Under the turning spit of a vertical grill, a fixed post lifts the bearing hub above the fat trays. It stands on a belt duct and carries a 75 mm square plate, 6 mm thick, whose underside is 89 mm above the duct's top. The hub's 56 mm nose hangs 44 mm down into the post, on the spit's axis, and the spit shaft runs on down into the duct. Meat, spit and hub press down with 1,250 N, and a knife drive that stalls against the meat adds a tilting moment of about 130 N m at the foot. One tray ends 39 mm in front of the axis, and another has a notch that leaves 38 mm to each side and behind. Hot fat may run down the outside. The shop builds 300 grills a year, with one post in each.

The post has to be hollow for the hub's nose and the shaft, and it has to seat a 75 mm square plate. A 75 mm square tube does both: it matches the plate's edges for a plain weld all round, and leaves 0.5 mm to the notched tray and 1.5 mm to the front one.

With a 1.5 mm wall the inside is 72 mm, so the 56 mm nose has 8 mm of air around it. The section modulus is 10,600 mm³, so 130 N m gives 12 MPa, and the 1,250 N adds 3 MPa. Strength is no issue; a wide, thin tube is simply the lightest way to the needed opening.

Stainless 304 stands the fat and the washing. The piece is sawn square to 89 mm and has no holes, because duct and plate are both welded to its ends.

CAD program (CadQuery, mm):

```python
"""Hub post. The origin is on the spit's axis at bench level; the duct's top lies at z = 85."""

import cadquery as cq

PAD = 6
TUBE_R = 2  # corner radius of the box tubes
BASE_Z = 20
FRAME = 25
FRAME_TOP = BASE_Z + FRAME
DUCT_H = 40
DUCT_WALL = 1.5
DUCT_TOP = FRAME_TOP + DUCT_H
POST = 75
POST_TOP = 180


def box_tube(width, height, wall, z0, z1):
    outer = (
        cq.Workplane("XY", origin=(0, 0, z0))
        .rect(width, height)
        .extrude(z1 - z0)
        .edges("|Z")
        .fillet(max(TUBE_R, wall + 0.5))
    )
    inner = (
        cq.Workplane("XY", origin=(0, 0, z0))
        .rect(width - 2 * wall, height - 2 * wall)
        .extrude(z1 - z0)
        .edges("|Z")
        .fillet(max(TUBE_R - wall, 0.5))
    )
    return outer.cut(inner)


post = box_tube(POST, POST, DUCT_WALL, DUCT_TOP, POST_TOP - PAD)

result = post
```
